- Outer surface of a port rear wing, swept 26.3° forward; it must also help the spar against twist.
- Datum: leading edge at the aircraft's centre, X along the wing, Y aft.
- Spar: a 50 x 40 mm tube at Y = 75, its middle 4 mm above the datum, with 3,600 N m2 of torsional stiffness. Ribs sit on it.
- The ends follow the airflow, 118 and 3,090 mm from the centre plane.
- Elevon hinge at Y = 210, nose radius 8 mm; hinge eyes at X = 1,150, 2,130 and 3,110.
- Rotor arms at X = 959 and 2,188: each has four M6 screws into ribs, with 12 mm aluminium spacers below. At Y = 42 they stand at the arm's X and 33 mm outboard, at Y = 108 at its X and 33 mm inboard. Each rotor lifts 440 N, 299 mm ahead of the spar.
- Servos of 40 x 130 mm against the underside, at X = 1,617 and 2,597, with M5 screws from the ribs at Y = 42 and 108.
- Cables leave the underside at Y = 22, 26 mm outboard of each servo's X and 16.5 mm outboard of each rotor arm's. The rotors' carry 600 V.
- Twist in the hover: 3° at most.
- Salt air; 24 a year.

Each rotor twists the wing by 440 N x 0.299 m = 132 N m. On the spar alone the outer rotor would turn about 6°. A closed skin is the lightest help, since it encloses the largest area.

I lay it up as one tube on a mandrel: carbon cloth and epoxy round a thin foam core, 1.5 mm in all, cured under a bag. Two plies of 200 g/m2 lie at 45°, the direction in which twist loads them. I estimate that this adds 6,000 N m2, which brings the twist to about 2.3°. Two half shells would need a bonded seam in the nose.

The back web stands at Y = 200.5 and clears the elevon's nose by 1.5 mm. Holes of 11 mm above and 13 mm below let the rotor screws' heads and spacers bear on the ribs, not on the soft sandwich. Other holes serve servos, hinge eyes and cables. Both ends are trimmed along the flow.

The cable holes are 16 mm for the rotors and 10 mm for the servos. Holes of 14 and 8 mm would pass the leads, but leave them against cut carbon, which chafes their insulation and conducts. The other 2 mm take nylon bushes with 1 mm walls, bonded in with their flanges outside, since the ribs stand only 1 mm from the rotors' holes.

The servos' screws clamp the skin between servo and rib, where a foam core would yield and let them slacken. Under each 40 x 130 mm case, from Y = 19 to 149, I therefore lay solid carbon cloth in place of the foam, still 1.5 mm in all. The case is flat and the skin curved, which leaves about 1 mm between them at the screws: thickened epoxy fills it, and wax on the case lets the servo come off again.

Every cut edge is sealed with epoxy before the skin goes over its ribs. Otherwise salt water would creep into the sandwich and let the bare carbon corrode the aluminium spacers, 0.5 mm away.

The model, in FreeCAD:

```python
"""Rear skin port."""

import math
import FreeCAD as App
import Part
from FreeCAD import Vector

LAYUP_R = 1.2, 0.15  # corners, outside and inside
REAR_SWEEP = 26.3
REAR_ROOT, REAR_TIP, REAR_WALL, HINGE_Y = 118, 3090, 1.5, 210  # root and tip count square to the flow
REAR_TOP = [(0, 0), (2.5, 7.5), (12, 16), (38, 25), (75, 28.5), (140, 22), (205, 9)]
REAR_BOTTOM = [(0, 0), (2.5, -6.5), (12, -13), (38, -18.5), (75, -20), (140, -16.5), (205, -9)]
ROTOR_RIB_PITCH = 33
REAR_RIB_SCREWS = (42, 108)
REAR_CONDUIT = (22, 2)
REAR_DROP = 26
ROTORS = (959, 2188)
ARM_SPACER = (6.4, 12, 12)
ARM_BOLTS = [(k * ROTOR_RIB_PITCH, y) for y, ribs in zip(REAR_RIB_SCREWS, ((0, 1), (0, -1))) for k in ribs]  # either side of the arm's middle, so that thrust doesn't roll it
ARM_DROP = (ROTOR_RIB_PITCH / 2, REAR_CONDUIT[0])
ARM_LEAD_D = 14
BUSH_WALL = 1  # a nylon bush keeps the leads off the cut carbon of each cable hole
ELEVON_HINGES = (1150, 2130, 3110)
SERVO = (40, 130, 20)  # under each case the skin is solid carbon, without foam
HORN_T = 5
HORN_X = SERVO[0] / 2 + 0.3 + HORN_T / 2
SERVOS = [(a + b) / 2 - HORN_X for a, b in zip(ELEVON_HINGES, ELEVON_HINGES[1:])]
REAR_BACK = HINGE_Y - 9.5
X = Vector(1, 0, 0)
Y = Vector(0, 1, 0)
Z = Vector(0, 0, 1)


def rod(at, direction, d, length):
    return Part.makeCylinder(d / 2, length, at, direction)


def arc(center, radius, start, end, axis):
    """The arc from start to end, counterclockwise about axis."""
    circle = Part.Circle(center, axis, radius)
    return Part.ArcOfCircle(circle, circle.parameter(start), circle.parameter(end)).toShape()


def touch(circle, center):
    """Where a fillet about center meets a circle."""
    return circle.Center + (center - circle.Center).normalize() * circle.Radius


def meet(c1, r1, c2, r2, near):
    """Where two circles in the YZ plane cross, on the same side of their centres as near."""
    u = c2 - c1
    d = u.Length
    along = (d * d + r1 * r1 - r2 * r2) / (2 * d)
    u.normalize()
    v = X.cross(u)
    if (near - c1).dot(v) < 0:
        v = v * -1
    return c1 + u * along + v * math.sqrt(r1 * r1 - along * along)


def flank(table, inset=0.0):
    """Points along one side of a wing section from its nose; set in by inset."""
    up = math.copysign(1, table[1][1])
    knots = [Vector(0, y, z) for y, z in table]
    spans = [(b - a).Length for a, b in zip(knots, knots[1:])]
    slopes = [(b - a) * (1 / h) for a, b, h in zip(knots, knots[1:], spans)]

    # Tangents of the cubic spline with continuous curvature, upright at the nose
    tangents = [Vector(0, 0, up)] + slopes[1:] + [Vector(slopes[-1])]
    for _ in range(60):
        for i in range(1, len(knots) - 1):
            g, h = spans[i - 1], spans[i]
            pull = (slopes[i - 1] * 3 - tangents[i - 1]) * h + (slopes[i] * 3 - tangents[i + 1]) * g
            tangents[i] = pull * (0.5 / (g + h))

    # Each knot, and the middle of each span
    stations = [(knots[0], tangents[0])]
    for i, h in enumerate(spans):
        a, b, s, t = knots[i], knots[i + 1], tangents[i], tangents[i + 1]
        stations.append(((a + b) * 0.5 + (s - t) * (h / 8), slopes[i] * 1.5 - (s + t) * 0.25))
        stations.append((b, t))
    return [p + Vector(t).normalize().cross(X) * (inset * up) for p, t in stations]


def rear_section(inset=0.0):
    """Cloth takes no sharp corner."""
    top, bottom, back = flank(REAR_TOP, inset), flank(REAR_BOTTOM, inset), REAR_BACK - inset
    r = LAYUP_R[inset > 0]
    points = bottom[::-1] + top[1:]  # from the back along the bottom, round the nose and along the top
    circles = [Part.Circle(*points[i:i + 3]) for i in range(0, len(points) - 2, 2)]
    starts, ends = points[:-2:2], points[2::2]

    # The nose and the two joints on either side of it
    fillets = {}
    nose = len(circles) // 2
    for k in range(nose - 2, nose + 3):
        a, b, corner = circles[k - 1], circles[k], starts[k]
        side = -1 if (corner - a.Center).cross(corner - b.Center).x < 0 else 1  # -1 where the corner points out
        center = meet(a.Center, a.Radius + side * r, b.Center, b.Radius + side * r, corner)
        ends[k - 1], starts[k] = touch(a, center), touch(b, center)
        fillets[k] = arc(center, r, ends[k - 1], starts[k], X * side)

    # The two corners at the back
    centers = []
    for circle, up in ((circles[0], -1), (circles[-1], 1)):
        c, y = circle.Center, back - r
        centers.append(Vector(0, y, c.z + up * math.sqrt((circle.Radius - r) ** 2 - (y - c.y) ** 2)))
    low, high = [Vector(0, back, center.z) for center in centers]
    starts[0], ends[-1] = touch(circles[0], centers[0]), touch(circles[-1], centers[1])

    edges = [arc(centers[0], r, low, starts[0], X * -1)]
    for k, circle in enumerate(circles):
        if k in fillets:
            edges.append(fillets[k])
        edges.append(arc(circle.Center, circle.Radius, starts[k], ends[k], X * -1))
    edges.append(arc(centers[1], r, ends[-1], high, X * -1))
    edges.append(Part.LineSegment(high, low).toShape())
    return Part.Face(Part.Wire(edges))


def rear_skin_holes():
    """The place inside, the way out and the bore; every cut edge is sealed with epoxy."""
    down = Z * -1
    holes = [(Vector(x, y, 0), out, d) for x in SERVOS for y in REAR_RIB_SCREWS for out, d in ((Z, 9), (down, 5.5))]
    holes += [(Vector(x + u, y, 0), out, d) for x in ROTORS for u, y in ARM_BOLTS for out, d in ((Z, 11), (down, ARM_SPACER[1] + 1))]
    holes += [(Vector(x + REAR_DROP, REAR_CONDUIT[0], 0), down, 8 + 2 * BUSH_WALL) for x in SERVOS]
    holes += [(Vector(x + ARM_DROP[0], ARM_DROP[1], 0), down, ARM_LEAD_D + 2 * BUSH_WALL) for x in ROTORS]
    return holes + [(Vector(x, HINGE_Y - 25, 0), Y, 5.5) for x in ELEVON_HINGES]


def make_rear_skin():
    """A closed cell with its cloth at 45 degrees: about 6000 N m2 in torsion, on top of the spar's 3600."""
    section = rear_section().cut(rear_section(REAR_WALL))
    section.translate(Vector(-100, 0, 0))
    skin = section.extrude(Vector(3700, 0, 0))

    # Root and tip are cut along the flow
    between = Part.makeBox(REAR_TIP - REAR_ROOT, 2500, 100, Vector(REAR_ROOT, -2000, -50))
    between.rotate(Vector(0, 0, 0), Z, REAR_SWEEP)
    skin = skin.common(between)

    return skin.cut([rod(at, out, d, 40) for at, out, d in rear_skin_holes()])


result = make_rear_skin()
Part.show(result)
```
